The mast of a glazing robot is two parallel steel plates, 150 mm wide and 8 mm thick, with 120 mm between them. They need a cross member that stops them from swaying sideways together.

Distances run down the mast from the boom pivot, and sideways from its middle.

- Side force at the top: about 300 N.
- The member lies in a plane 40 mm behind the mast's centreline.
- Two gauge bodies, 40 mm in diameter, sit at 132 mm down, 26 mm each side. Keep clear of them.
- A stop button's body, 22 mm in diameter, passes through the plane at 195 mm down, 36 mm to the left. A sounder, 28 mm in diameter, does so at the same height, 30 mm to the right.
- Two leads, 5 and 10 mm thick, cross at 660 to 672 mm down, 20 mm each side.
- The floor is 924 mm down.
- Behind covers, but damp. 120 a year.

Without a tie, each plate bends alone about its thin axis. Over 760 mm, 300 N would sway the pair by F·L³/(12·E·ΣI), about 4 mm, and the glass would sway with it. A flat plate welded along both edges turns the pair into one section.

I make it from 4 mm S235, 120 mm wide to fill the gap and 760 mm long. It starts 160 mm below the pivot, 8 mm under the gauges, and ends 4 mm above the floor. The stress is low, so a stronger grade would gain nothing.

The stop button and the sounder each get a 32 mm hole, which leaves the sounder about 2 mm all round. The leads share one 96 × 44 mm slot, lying crosswise at 660 mm. It leaves 12 mm of plate at each side, so the edges stay unbroken for welding. Everything is in one plane, so a single laser program makes the part.

The model, in CadQuery:

```python
"""Mast web. The origin is level with the boom pivot, midway between the plates; x points to the machine's left, y up the mast and z forward."""

import cadquery as cq

FRAME_Y = 60
WEB_T = 4
WEB_S = (-920, -160)
STOP_AT = (-195, 36)
HORN_AT = (-195, -30)
WEB_HOLE_D = 32

web = (
    cq.Workplane("XY")
    .pushPoints([(0, sum(WEB_S) / 2)])
    .rect(2 * FRAME_Y, WEB_S[1] - WEB_S[0])
    .pushPoints([STOP_AT[::-1], HORN_AT[::-1]])
    .circle(WEB_HOLE_D / 2)
    .pushPoints([(0, -660)])
    .slot2D(96, 44)
    .extrude(WEB_T)
)

result = web
```
